Design a network plug's main housing, which shields its wires. A lid, held by four M1.6 thread-forming screws, closes it at z 9.1, at z 10.2 round the rear screws (x ±6.3, y 60), and at z 8.3 behind y 67; over the cable, on both sides of its collar, the lid reaches down to z 6.9. Datum: middle plane x 0, tip y 0, lowest face z 0.

- Port: body 18.35 wide, underside z 2.0 until y 52.4. Stop face at y 4.2, at least 1.2 deep. Side flaps latch at y 33.8.
- Circuit card: 16.4 x 1.0, underside z 7.25, y 1.7 to 28.6, edge notches of radius 1.65 centred at x ±7.1, y 10.6.
- Release arms, sliding 2.5 back: z 3.7 to 8.9, inner faces x ±7.97 at the flaps, y 34 to 40.5, then ±8.77 until y 66.2 and ±8.07 behind, joined below z 1.2 behind y 59.6. Ahead of y 34.9 only a tongue, z 5.3 to 7.3, reaches y 30, its inner face at x ±8.37 or further out ahead of y 33. Lugs at z 8.6 to 8.9 reach in to x ±5.3 at y 44.2 to 47.2, where the housing stops them at rest, and to x ±6.4 at y 61.8 to 64.5.
- Two springs, 1.8 across: x ±6.2, z 8.75, y 47.2 to 58.
- Cable: axis z 6.8; taped braid 7.4 across, y 55.5 to 61.5; soft collar flange 11 x 9 x 3.6 from y 62.6, with a neck 8.2 across behind it to y 68.

The collar pulls back with 125 N. Make 200,000 a year.

The housing must carry 125 N from the collar to the latch, shield the signals and hold many small features true. At this volume that suits a zinc die casting, plated with copper and nickel.

The tongues need slots that are closed above, so a slide forms each side of the die. Square shoulders at y 33.8 take the flaps; their outer edges are bevelled by 0.35 so that a lifted flap slips past.

The floor is 1.0 thick, but under the collar's groove only 0.9, and 15.5 wide: 125 / (0.9 x 15.5) = 9 MPa there, before bending. The stop recess is 1.4 deep.

Posts of radius 1.6 locate the card's notches and hold the front lid screws. The rear screws go into 3.6 wide bosses, whose front faces at y 58 also seat the springs. A wall about 0.7 thick parts each spring pocket from the wires.

The collar's groove narrows with its draft to about 3.3 at the bottom, so it nips the soft flange.

The model, in FreeCAD:

```python
"""Base shell."""

import FreeCAD as App
import Part
from FreeCAD import Vector
from math import radians, tan

HALF = 18.35 / 2
BODY_Z, BODY_H = 2.0, 8.5
TOP_Z = BODY_Z + BODY_H
BODY_L = 52.4
STOP_Y, STOP_DEEP = 4.2, 1.4
SHOULDER_Y = STOP_Y + 29.6
CARD_T = 1.0
CARD_Z = TOP_Z - 2.25 - CARD_T
CARD_END = 28.6
DRAFT, OUTER_DRAFT, EDGE_R, CORNER_R, SMALL_R = 2, 1, 0.4, 0.8, 0.3
FIT, PLAY, RUNNING, END_ROOM = 0.08, 0.1, 0.2, 0.3  # between the shells, beside what is held, beside what slides, and at ends that must not meet
SHELL_L, BLOCK_H, BLOCK_END = 68.0, 12.1, 59.5
BASE_RAMP = 1.6
SEAM_Z, MOUTH_Y = 9.1, 7.6
LIP_Z, FOOT_W, FOOT_L, FOOT_RAMP = 4.4, 1.0, 3.9, 0.4
REBATE_X, REBATE_END, REBATE_RAMP = 7.4, 18.4, 1.8
WINDOW, WINDOW_X, WINDOW_Y = 1.6, 6.1, 3.2
CHANNEL_X, CHANNEL_Z = 7.75, 3.5
SHOULDER_BEVEL, SHOULDER_BEVEL_L = 0.35, 1.2
SLOT_X, SLOT_END = 8.2, 33.0  # the floor that backs the foot of the slider's tongue
GUIDE_Y, GUIDE_END = 63.0, 66.1
FLOOR_Z = 3.0
LEDGE_Z = 8.3
TAIL_Z = 1.4
BAY_X, TROUGH_X, THROAT_X = 8.4, 7.1, 4.4
BULKHEAD_END, TROUGH_Y, TROUGH_END, BAY_END = 9.0, 20.6, 43.1, CARD_END + END_ROOM
POST_R = 1.6
CLAMP_Y = 13.0
TRACK_ROOM = 0.3
PILOT_D = 1.5
PILOT_DEEP = 3.9
PILOT_DRAFT = 0.5
NOSE_X, NOSE_Y = 7.1, 10.6
REAR_X, REAR_Y, REAR_SEAT = 6.3, 60.0, BLOCK_H - 1.1
BOSS_W, BOSS_Y, BOSS_END, BOSS_Z = 3.6, 58.0, 61.6, REAR_SEAT - 0.8
SCREWS = [(side * x, y, face) for x, y, face in ((NOSE_X, NOSE_Y, SEAM_Z), (REAR_X, REAR_Y, BOSS_Z)) for side in (-1, 1)]
SHEET = 0.3
PUNCH_R = 0.2
ROOT_R = 0.8
BEND_R = 4 * SHEET  # for spring-hard strip
FOLD = BEND_R + SHEET
ARM_Z = CHANNEL_Z + RUNNING
ARM_TOP = SEAM_Z - RUNNING
PLATE_Z = 2.5
INSET = 0.1
TIP_Y = 30.0
TONGUE_H = 2.0
ARM_MID = (ARM_Z + ARM_TOP) / 2
SPRING_LUG = (44.2, 47.2, 5.3)  # from y, to y, inward to x
RELIEF_Z = ARM_TOP - FOLD - PUNCH_R
CREST_X = HALF - SHEET / 2
ARM_X = CREST_X - INSET
SPRING_D = 1.8
SPRING_X, SPRING_Y, SPRING_Z = SPRING_LUG[2] + SPRING_D / 2, SPRING_LUG[1], ARM_TOP - SHEET / 2
CABLE_Z = 6.8
JACKET_Y = 55.5
WRAP_D = 7.4
GRIP_H, GRIP_R, GRIP_YS = 0.2, 0.4, (56.7, 58.5, 60.3)
FLANGE_Y = 62.6
FLANGE_L = 3.6
FLANGE_W = 11.0
FLANGE_H = 9.0
NECK_D = 8.2
GROOVE_X, GROOVE_Y, GROOVE_END = FLANGE_W / 2 + END_ROOM, FLANGE_Y - PLAY, FLANGE_Y + FLANGE_L


def lean(height):
    return height * tan(radians(OUTER_DRAFT))


def rounded(x0, x1, y0, y1, z, r):
    """A round-cornered rectangle at height z."""
    corners = [(x1 - r, y1 - r, 0), (x0 + r, y1 - r, 90), (x0 + r, y0 + r, 180), (x1 - r, y0 + r, 270)]
    arcs = [Part.makeCircle(r, Vector(x, y, z), Vector(0, 0, 1), a, a + 90) for x, y, a in corners]
    edges = []
    for arc, following in zip(arcs, arcs[1:] + arcs[:1]):
        edges += [arc, Part.makeLine(arc.Vertexes[-1].Point, following.Vertexes[0].Point)]
    return Part.Wire(edges)


def drafted(x0, x1, y0, y1, z0, z1, r=CORNER_R, floor_r=0):
    """A round-cornered pad or pocket, at full size on z0 and narrowing toward z1."""
    d = abs(z1 - z0) * tan(radians(DRAFT))
    pad = Part.makeLoft(
        [rounded(x0, x1, y0, y1, z0, r), rounded(x0 + d, x1 - d, y0 + d, y1 - d, z1, r - d)], True, True
    )
    if floor_r:
        pad = pad.makeFillet(floor_r, [e for e in pad.Edges if abs(e.CenterOfMass.z - z1) < 1e-4])
    return pad


def pocket(half, y0, y1, z0, z1, r=CORNER_R, floor_r=0):
    """The same, centred on the plug."""
    return drafted(-half, half, y0, y1, z0, z1, r, floor_r)


def slab(outline, x0, x1):
    """A side outline of (y, z) points, from x0 to x1."""
    points = [Vector(x0, y, z) for y, z in outline]
    return Part.Face(Part.makePolygon(points + points[:1])).extrude(Vector(x1 - x0, 0, 0))


def prism(outline, z0, z1):
    """A plan outline of (x, y) points, from z0 to z1."""
    points = [Vector(x, y, z0) for x, y in outline]
    return Part.Face(Part.makePolygon(points + points[:1])).extrude(Vector(0, 0, z1 - z0))


def block(x0, x1, y0, y1, z0, z1):
    return Part.makeBox(x1 - x0, y1 - y0, z1 - z0, Vector(x0, y0, z0))


def rod(d, y0, y1, x=0, z=CABLE_Z):
    """A cylinder along y."""
    return Part.makeCylinder(d / 2, y1 - y0, Vector(x, y0, z), Vector(0, 1, 0))


def both(shape):
    """The shape and its mirror image on the plug's other side."""
    return shape.fuse(shape.mirror(Vector(0, 0, 0), Vector(1, 0, 0)))


def boss():
    """The rear screw's boss; its front face is the spring's seat."""
    half = BOSS_W / 2
    return drafted(REAR_X - half, REAR_X + half, BOSS_Y, BOSS_END, SEAM_Z, BOSS_Z, SMALL_R)


def spring_room():
    """The bore that base and cover form round a spring; the base's share is a U."""
    r, start = SPRING_D / 2 + PLAY, SPRING_Y - END_ROOM
    return rod(2 * r, start, BOSS_Y, SPRING_X, SPRING_Z).fuse(
        block(SPRING_X - r, SPRING_X + r, start, BOSS_Y, SPRING_Z, SEAM_Z)
    ).removeSplitter()


def gripped(d, y0, y1):
    """A length of the cable's jacket or wrap, with the grooves that the shells' ribs press into it."""
    jacket = rod(d, y0, y1)
    for y in GRIP_YS:
        jacket = jacket.cut(Part.makeTorus(d / 2 - GRIP_H + GRIP_R, GRIP_R, Vector(0, y, CABLE_Z), Vector(0, 1, 0)))
    return jacket


under_lip = BODY_Z + STOP_DEEP
base = slab(
    [
        (0, BODY_Z), (BODY_L, BODY_Z), (BODY_L + BASE_RAMP, 0), (BLOCK_END - PLAY, 0), (BLOCK_END, TAIL_Z), (SHELL_L, TAIL_Z),
        (SHELL_L - lean(LEDGE_Z - TAIL_Z), LEDGE_Z), (BOSS_END, LEDGE_Z), (BOSS_END, SEAM_Z),
        (MOUTH_Y + lean(SEAM_Z - LIP_Z), SEAM_Z), (MOUTH_Y, LIP_Z), (0, LIP_Z),
    ],
    -HALF,
    HALF,
)
lower_edges = [
    e for e in base.Edges
    if abs(e.CenterOfMass.x) > HALF - 1e-4 and e.CenterOfMass.z < BODY_Z + PLAY and e.CenterOfMass.y < BLOCK_END - 1
]
base = base.makeFillet(EDGE_R, lower_edges)

# Nose: the recess that ends in the stop face, the rebates behind the feet, two windows
rebate = slab(
    [(FOOT_L - FOOT_RAMP, BODY_Z), (FOOT_L, under_lip), (REBATE_END, under_lip), (REBATE_END + REBATE_RAMP, BODY_Z)],
    REBATE_X,
    HALF,
)
window = drafted(
    WINDOW_X - WINDOW / 2, WINDOW_X + WINDOW / 2, WINDOW_Y - WINDOW / 2, WINDOW_Y + WINDOW / 2, LIP_Z, under_lip, 0.2
)
base = (
    base.cut(block(FOOT_W - HALF, HALF - FOOT_W, 0, STOP_Y, 0, under_lip))
    .cut(both(rebate))
    .cut(both(window))
)

# Slider channels; their front ends are the latch shoulders, slotted for the slider's tongues
channel = slab(
    [
        (SHOULDER_Y, SEAM_Z), (SHOULDER_Y, CHANNEL_Z), (BLOCK_END - ROOT_R, CHANNEL_Z), (BLOCK_END, CHANNEL_Z - ROOT_R),
        (BLOCK_END, 0), (SHELL_L, 0), (SHELL_L, SEAM_Z),
    ],
    CHANNEL_X,
    HALF,
)
tongue_slot = prism(
    [
        (HALF, TIP_Y - END_ROOM), (HALF, SHOULDER_Y), (CHANNEL_X, SHOULDER_Y), (SLOT_X, SLOT_END), (SLOT_X, TIP_Y - END_ROOM),
    ],
    ARM_MID - TONGUE_H / 2 - RUNNING,
    ARM_MID + TONGUE_H / 2 + RUNNING,
)
base = base.cut(both(channel)).cut(both(tongue_slot))

# The shoulders' outer edges are bevelled, so that a lifted flap clears them even with the slider pressed in
bevel = prism(
    [(HALF, SHOULDER_Y - SHOULDER_BEVEL_L), (HALF, SHOULDER_Y), (HALF - SHOULDER_BEVEL, SHOULDER_Y)], CHANNEL_Z, SEAM_Z
)
base = base.cut(both(bevel))

# Side guides, which keep the slider square under a slanting pull, and the rear bosses
base = (
    base.fuse(both(block(CHANNEL_X, ARM_X - SHEET / 2 - RUNNING, GUIDE_Y, GUIDE_END, PLATE_Z, RELIEF_Z)))
    .fuse(both(block(CHANNEL_X, REAR_X + BOSS_W / 2, BOSS_Y, BOSS_END, PLATE_Z, SEAM_Z)))
    .removeSplitter()
    .fuse(both(boss()))
    .removeSplitter()
)

# Card bay with its ledges, and the room for parts and pairs
base = (
    base.cut(pocket(BAY_X, MOUTH_Y - 1, BAY_END, SEAM_Z, CARD_Z, SMALL_R))
    .cut(pocket(TROUGH_X - PLAY, MOUTH_Y - 1, CLAMP_Y + 1, CARD_Z, CARD_Z - TRACK_ROOM))
    .cut(pocket(TROUGH_X - PLAY, CLAMP_Y, TROUGH_Y + 2, CARD_Z, LIP_Z, floor_r=EDGE_R))
    .cut(pocket(TROUGH_X, TROUGH_Y, TROUGH_END, SEAM_Z, FLOOR_Z, floor_r=EDGE_R))
    .cut(pocket(THROAT_X, BULKHEAD_END, JACKET_Y, SEAM_Z, FLOOR_Z, floor_r=EDGE_R))
)


# Screw posts, which also hold the card by its notches
def post_outline(r, z):
    start, end = Vector(NOSE_X, NOSE_Y - r, z), Vector(NOSE_X, NOSE_Y + r, z)
    sides = Part.makePolygon([start, Vector(NOSE_X + r, NOSE_Y - r, z), Vector(NOSE_X + r, NOSE_Y + r, z), end])
    arc = Part.Arc(end, Vector(NOSE_X - r, NOSE_Y, z), start).toShape()
    return Part.Wire(sides.Edges + [arc])


post_h = SEAM_Z - CARD_Z + TRACK_ROOM
post = Part.makeLoft(
    [post_outline(POST_R, CARD_Z - TRACK_ROOM), post_outline(POST_R - post_h * tan(radians(DRAFT)), SEAM_Z)], True, True
)
base = base.fuse(both(post)).removeSplitter()

# Spring pockets: they open to the slider's channels, and a full wall parts them from the pairs
# Their front walls stop the slider's lugs in line with the springs, so that the arms lie flush at rest
lug_room = drafted(
    SPRING_LUG[2] - RUNNING, HALF, SPRING_LUG[0] - lean(SEAM_Z - LEDGE_Z), BOSS_Y, SEAM_Z, LEDGE_Z, SMALL_R
)
base = base.cut(both(lug_room)).cut(both(spring_room()))

# Cable anchorage: the ribbed saddle that grips braid and jacket, and the inlet round the strain relief's neck
base = (
    base.cut(pocket(THROAT_X + FIT, JACKET_Y - 2, FLANGE_Y + 1, SEAM_Z, CABLE_Z))
    .cut(pocket(GROOVE_X, GROOVE_Y, GROOVE_END, LEDGE_Z, CABLE_Z - FLANGE_H / 2, SMALL_R))
    .cut(pocket(FLANGE_W / 2 + PLAY, FLANGE_Y + 1, SHELL_L + 1, LEDGE_Z, CABLE_Z))
    .cut(gripped(WRAP_D, JACKET_Y - 1, FLANGE_Y + PLAY))
    .cut(rod(NECK_D, FLANGE_Y + 1, SHELL_L + 1))
)
for x, y, face in SCREWS:
    pilot = Part.makeCone(
        PILOT_D / 2, PILOT_D / 2 - PILOT_DEEP * tan(radians(PILOT_DRAFT)), PILOT_DEEP, Vector(x, y, face), Vector(0, 0, -1)
    )
    base = base.cut(pilot)

result = base.removeSplitter()
Part.show(result)
```
